We need the fixed part of a drone's outrunner motor, which hangs under the arm and drives a propeller below it.

Datum: the face against the arm's mount, z up, so the motor lies at negative z.

- Mount: four M3 screws from above, on a 50 mm circle at 45° to the arm. Its foot, 28 to 30 mm wide with ears to the screws, covers the face along the arm, from 22 mm inward of the motor's axis to past the outer edge.
- Leads: three, 2.2 mm thick, rise from the coils to an 8.5 mm hole in the mount, 17.6 mm outward along the arm and 7 mm to the left, looking outward.
- Stator: 20 mm bore, 9 mm long, top at z = −8. Its coils reach up to z = −5.7, from 17 to 28 mm radius.
- Bearings: two of size 688, 8 × 16 × 5 mm, between z = −4 and −22, with a spacer between their outer rings.
- Shaft end: an 11 mm washer turns above the upper bearing; its screw reaches z = −0.7.
- Rotor: a ring 67 mm across turns below z = −7.5.

Thrust is 43 N upward and enters at the lower bearing. Torque peaks at 1.1 N m. The coils need air, and rain gets in. Yearly need: 20,000.

Stator and bearings must share one axis, so a single tube carries both, and its two seats are turned in one chucking. The body is die-cast in A380, which gives spokes and openings at no extra work.

The tube's wall is 2 mm between the stator's bore and the bearings. The 16.03 mm bore leaves a film for retaining compound. Thrust passes from the lower bearing through the spacer and the upper outer ring to a shoulder at z = −4. The opening above it, at least 13.6 mm across, clears the turning washer.

The plate is 67 mm across and 4.5 mm thick, 1.2 mm clear of the coils. Of its eight openings, the mount all but covers the outer two, and the leads pass through one of these; the other six, partly covered, let air and water through. If only the four screwed spokes carried the thrust, each 3 × 4.5 mm section would see 10.8 N × 11.5 mm/10.1 mm³ = 12 MPa. A rim stiffens the edge and ends 1 mm above the rotor.

The model, in FreeCAD:

```python
"""Motor base. Vented base with the bearing tube. The thrust passes through the lower bearing, the spacer and the upper outer ring to a shoulder."""

import math
import FreeCAD as App
import Part
from FreeCAD import Vector

UP = Vector(0, 0, 1)
DOWN = Vector(0, 0, -1)
MOTOR_BOLT_R, MOTOR_BOLT_ANGLES = 25, (45, 135, 225, 315)
MOTOR_BOLTS = [(MOTOR_BOLT_R * math.cos(math.radians(a)), MOTOR_BOLT_R * math.sin(math.radians(a))) for a in MOTOR_BOLT_ANGLES]
MOTOR_D, BASE_PLATE, BASE_RIM, BASE_VENTS = 67, 4.5, 6.5, 8
STATOR_BORE = 20
STATOR_TOP = -8
BEARING_D = 16
BEARING_TOP = -4
BASE_END = -22
STATOR_SEAT = STATOR_BORE / 2 - 0.02
BEARING_SEAT = BEARING_D / 2 + 0.015
LEAD_IN = 0.4


def lean(depth, draft):
    return depth * math.tan(math.radians(draft))


def spun(profile):
    """A profile of (radius, height) revolved about the z axis."""
    points = [Vector(x, 0, z) for x, z in profile]
    face = Part.Face(Part.makePolygon(points + points[:1]))
    return face.revolve(Vector(0, 0, 0), UP, 360)


def ring_of(shape, count, start=0):
    return [shape.rotated(Vector(0, 0, 0), UP, start + k * 360 / count) for k in range(count)]


def vent(r0, r1, count, spoke, radius, z):
    """The opening between two of count spokes, as a wire at height z; the first spoke lies along x."""
    def polar(r, angle, x=0, y=0):
        return Vector(x + r * math.cos(angle), y + r * math.sin(angle), z)

    middle = math.pi / count

    def across(p):
        c, s = math.cos(2 * middle), math.sin(2 * middle)
        return Vector(p.x * c + p.y * s, p.x * s - p.y * c, z)

    # centres of the corner radii beside the first spoke
    y = spoke / 2 + radius
    a0 = math.asin(y / (r0 + radius))
    a1 = math.asin(y / (r1 - radius))
    x0 = (r0 + radius) * math.cos(a0)
    x1 = (r1 - radius) * math.cos(a1)

    p = [
        polar(r0, a0),
        polar(radius, a0 / 2 + math.radians(225), x0, y),
        Vector(x0, spoke / 2, z),
        Vector(x1, spoke / 2, z),
        polar(radius, a1 / 2 - math.radians(45), x1, y),
        polar(r1, a1),
    ]
    q = [across(v) for v in p]
    curves = [
        Part.Arc(p[0], p[1], p[2]),
        Part.LineSegment(p[2], p[3]),
        Part.Arc(p[3], p[4], p[5]),
        Part.Arc(p[5], polar(r1, middle), q[5]),
        Part.Arc(q[5], q[4], q[3]),
        Part.LineSegment(q[3], q[2]),
        Part.Arc(q[2], q[1], q[0]),
        Part.Arc(q[0], polar(r0, middle), p[0]),
    ]
    return Part.Wire([c.toShape() for c in curves])


BASE_MOUTH = [(BEARING_SEAT + LEAD_IN, BASE_END), (BEARING_SEAT, BASE_END + LEAD_IN)]

r = MOTOR_D / 2
base = spun([(6.8, 0), (r + 0.1, 0), (r, -BASE_RIM), (r - 1.8, -BASE_RIM), (r - 2, -BASE_PLATE), (12.1, -BASE_PLATE), (12, STATOR_TOP), (STATOR_SEAT, STATOR_TOP),
             (STATOR_SEAT, BASE_END), *BASE_MOUTH, (BEARING_SEAT, BEARING_TOP), (6.9, BEARING_TOP)])

# vents, narrowing upward
n = lean(BASE_PLATE + 0.02, 2)
opening = Part.makeLoft([
    vent(13.5, r - 3, BASE_VENTS, 3, 1.2, -BASE_PLATE - 0.01),
    vent(13.5 + n, r - 3 - n, BASE_VENTS, 3 + 2 * n, 1.2 - n, 0.01),
], True, True)
base = base.cut(ring_of(opening, BASE_VENTS))

# round bosses on the spokes, narrowing downward
peg = Part.makeCone(6.8 / 2, 6.8 / 2 - lean(BASE_PLATE, 2), BASE_PLATE, Vector(MOTOR_BOLT_R, 0, 0), DOWN)
base = base.fuse(ring_of(peg, BASE_VENTS)).removeSplitter()

# through holes for the motor bolts
base = base.cut([Part.makeCylinder(3 / 2, BASE_PLATE + 1, Vector(x, y, 0.5), DOWN) for x, y in MOTOR_BOLTS])

result = base
Part.show(result)
```
